Needed: the part that closes the front of a drone's frame on top and holds the nose covers; 400 a year.

Coordinates are from the aircraft's centre, x sideways, nose towards -y, heights from the frame's top face. It lies on two corner posts with M4 threads at (±227, -227) and (±180, -180), and on a crossbeam from y -175 to -150.

The hood above is held by M4 screws from above at (±84, -260), (±112, -161) and (±196, -240). The crossbeam has 9 mm holes under the middle pair. The nose cap's two upper M4 screws come in level from the front at x ±148, 32 mm below the frame's top, through bosses that end at y -276. Once the covers are on, nobody can reach behind any of these screws.

Two position lights, 32 mm across at the foot and 38 at the head, with M8 necks, stand at (±245, -133). Sensor leads rise near x 0 and x ±148, at y -220. The hood carries a 0.5 kg scanner.

All but two of the fixings lie in one plane, so this is a flat sheet with two small folds. I cut it by laser from 2 mm 5052-H32, which bends without cracking at an inside radius of 2 mm. At 400 a year a stamping tool wouldn't pay.

Two tabs, 16 mm wide, fold down at x ±148 and take the nose cap's level screws. They, and the six hood positions, have 5.4 mm holes for pressed-in M4 nuts, because nobody can hold a nut once the covers are on. The middle pair of nuts drops into the crossbeam's 9 mm holes.

At the sides the plate runs out over the corner posts and on into ears under the lights, at least 22 mm from each light's axis to the edge. Three rounded windows let the leads rise and save mass; what remains still ties the posts to each other. The edges are broken after cutting, which the model doesn't show, since hands and leads meet them.

The model, in CadQuery:

```python
"""Top plate. Here z counts from the ground: the frame's top face, from which the brief gives heights, lies at z 754."""

import math
import cadquery as cq

ROOT_R = 325
BEAM_X = 175  # centre to the crossbeam's front, and to the inner faces of the corner posts
FRAME_TOP = 754
CROSS_FLANGE = 25
NODE_FACE = 112
NODE_FACE_WALL = 9
SHEET = 2  # thickness
BEACON_AT = (245, -133)
CAP_SCREWS_HIGH = (148, 722)
HOOD_SCREWS = [(s * x, y) for s in (-1, 1) for x, y in ((84, -260), (112, -161), (196, -240))]
TAB_Y = -276
SIDES = (-1, 1)


def cos(degrees):
    return math.cos(math.radians(degrees))


def outline(points):
    """A wire through (u, v) or (u, v, corner radius)."""
    wire = cq.Wire.makePolygon([cq.Vector(*p[:2]) for p in points], close=True)
    for radius in sorted({p[2] for p in points if len(p) > 2}):
        corners = [cq.Vector(*p[:2]) for p in points if p[2:] == (radius,)]
        wire = wire.fillet2D(radius, [v for v in wire.Vertices() if any((v.Center() - c).Length < 1e-4 for c in corners)])
    return wire


def mirrored(half):
    """A whole outline from its half at +x."""
    return [*half, *[(-p[0], *p[1:]) for p in reversed(half)]]


FACE_AT = ROOT_R * cos(45)


def on_face(side, depth=0.0):
    """A point of a corner post at +x +y, measured along its slanting outer face, which bears an arm; the plate's posts are its mirror images at -y."""
    return (FACE_AT - depth * cos(45) - side * cos(45), FACE_AT - depth * cos(45) + side * cos(45))


NODE_CORNER = on_face(-NODE_FACE / 2)
NODE_TOP_SCREWS = [on_face(0, NODE_FACE_WALL / 2), (BEAM_X + 5, BEAM_X + 5)]
CLINCH_HOLE = {3: 4.2, 4: 5.4}
TAB_HALF, TAB_LOW = 8, CAP_SCREWS_HIGH[1] - 9
TOP_HALF = [
    (BEACON_AT[0] - 40, -BEAM_X + CROSS_FLANGE, 8),
    (BEACON_AT[0] - 22, BEACON_AT[1] + 22, 14),
    (BEACON_AT[0] + 24, BEACON_AT[1] + 22, 14),
    (NODE_CORNER[0], -NODE_CORNER[1]),
    (186, TAB_Y + 2 * SHEET),
]
TOP_WINDOWS = [
    [(-70, -254, 10), (70, -254, 10), (70, -180, 10), (-70, -180, 10)],
    *[[(s * 100, -250, 10), (s * 168, -250, 10), (s * 168, -177, 8), (s * 100, -177, 8)] for s in SIDES],
]
TOP_HOLES = [
    (HOOD_SCREWS, CLINCH_HOLE[4]),
    ([(s * x, -y) for s in SIDES for x, y in NODE_TOP_SCREWS], 4.5),
    ([(s * BEACON_AT[0], BEACON_AT[1]) for s in SIDES], 8.5),
]

top = (
    cq.Workplane("XY")
    .newObject([outline(mirrored(TOP_HALF)), *[outline(window) for window in TOP_WINDOWS]])
    .toPending()
    .extrude(SHEET)
    .translate((0, 0, FRAME_TOP))
)
for places, d in TOP_HOLES:
    top = top.cut(cq.Workplane("XY", origin=(0, 0, FRAME_TOP)).pushPoints(places).circle(d / 2).extrude(SHEET))

# two tabs take the nose cap's upper screws
bend_y, bend_z = TAB_Y + 2 * SHEET, FRAME_TOP - SHEET  # centre of the bend, one thickness in radius
for s in SIDES:
    tab = (
        cq.Workplane("YZ", origin=(s * CAP_SCREWS_HIGH[0], 0, 0))
        .moveTo(bend_y, FRAME_TOP + SHEET)
        .threePointArc((bend_y - 2 * SHEET * cos(45), bend_z + 2 * SHEET * cos(45)), (TAB_Y, bend_z))
        .lineTo(TAB_Y, TAB_LOW)
        .lineTo(TAB_Y + SHEET, TAB_LOW)
        .lineTo(TAB_Y + SHEET, bend_z)
        .threePointArc((bend_y - SHEET * cos(45), bend_z + SHEET * cos(45)), (bend_y, FRAME_TOP))
        .close()
        .extrude(TAB_HALF, both=True)
    )
    top = top.union(tab)

tab_holes = (
    cq.Workplane("XZ", origin=(0, TAB_Y, 0))
    .pushPoints([(s * CAP_SCREWS_HIGH[0], CAP_SCREWS_HIGH[1]) for s in SIDES])
    .circle(CLINCH_HOLE[4] / 2)
    .extrude(-SHEET)
)

result = top.cut(tab_holes)
```
